- Supports the deck of a bench tool; four per tool, 600 a year.
- The deck's underside must stand 15 mm above the bench.
- Datum: leg axis and deck underside. The deck has a blind M5 thread on the axis, tapped 11.3 mm deep; an M5 × 16 cap screw with a Ø8.5 × 5 mm head goes in from below.
- A soft ring pad, Ø19 mm outside, Ø10 mm bore and 4 mm thick, forms the foot. Its lower 2 mm must stay exposed. It is pushed in by hand, must not drop out when the tool is lifted, and must be replaceable.
- The deck's edge is 23 mm from the axis, and the leg may not stand out past it.
- Load: up to 80 N down.
- Clean room; wiped with isopropanol and water, no glue.

With 2 mm of pad exposed, the leg is 13 mm high. It is turned from acetal rod, 45 mm across, which keeps it just inside the deck's edge.

The pad is held by shape, since glue is excluded. Its recess is 2 mm deep with an 18 mm mouth and an 18.6 mm groove behind. The 19 mm pad is squeezed throughout, and the lip bites into it like a barb. A 0.5 mm chamfer at the mouth helps it in.

A 10 mm counterbore takes the screw's head up to a 6 mm web. That leaves 10 mm of the screw in the deck, which is 2 diameters, and it does not bottom in the thread. The head ends level with the recess's floor, so the pad lies flat. The screw can be reached through the pad's bore.

The part in CadQuery (millimetres):

```python
"""Leg. Its lower face is at z = 0 and the deck's underside at z = LEG_H."""

import cadquery as cq

DECK_THREAD_D = 5  # legs
CHAMFER = 0.5
CLEAR = {3: 3.4, 4: 4.5, 5: 5.5}  # screw clearance holes, ISO 273
LEG_D = 45
LEG_H, LEG_CBORE_D, LEG_WEB = 13, 10, 6
PAD_SINK = 2
PAD_LIP_D, PAD_GROOVE_D, PAD_GROOVE_W = 18, 18.6, 1.1  # the leg's lip bites into the pad as a barb

base = cq.Workplane("XY")

leg = (
    base.circle(LEG_D / 2).extrude(LEG_H)
    .copyWorkplane(base).circle(PAD_LIP_D / 2).cutBlind(PAD_SINK)
    .faces("<Z").edges().chamfer(CHAMFER)
    .copyWorkplane(base.workplane(offset=PAD_SINK)).circle(PAD_GROOVE_D / 2).cutBlind(-PAD_GROOVE_W)
    .copyWorkplane(base).circle(LEG_CBORE_D / 2).cutBlind(LEG_H - LEG_WEB)
    .copyWorkplane(base).circle(CLEAR[DECK_THREAD_D] / 2).cutThruAll()
)

result = leg
```
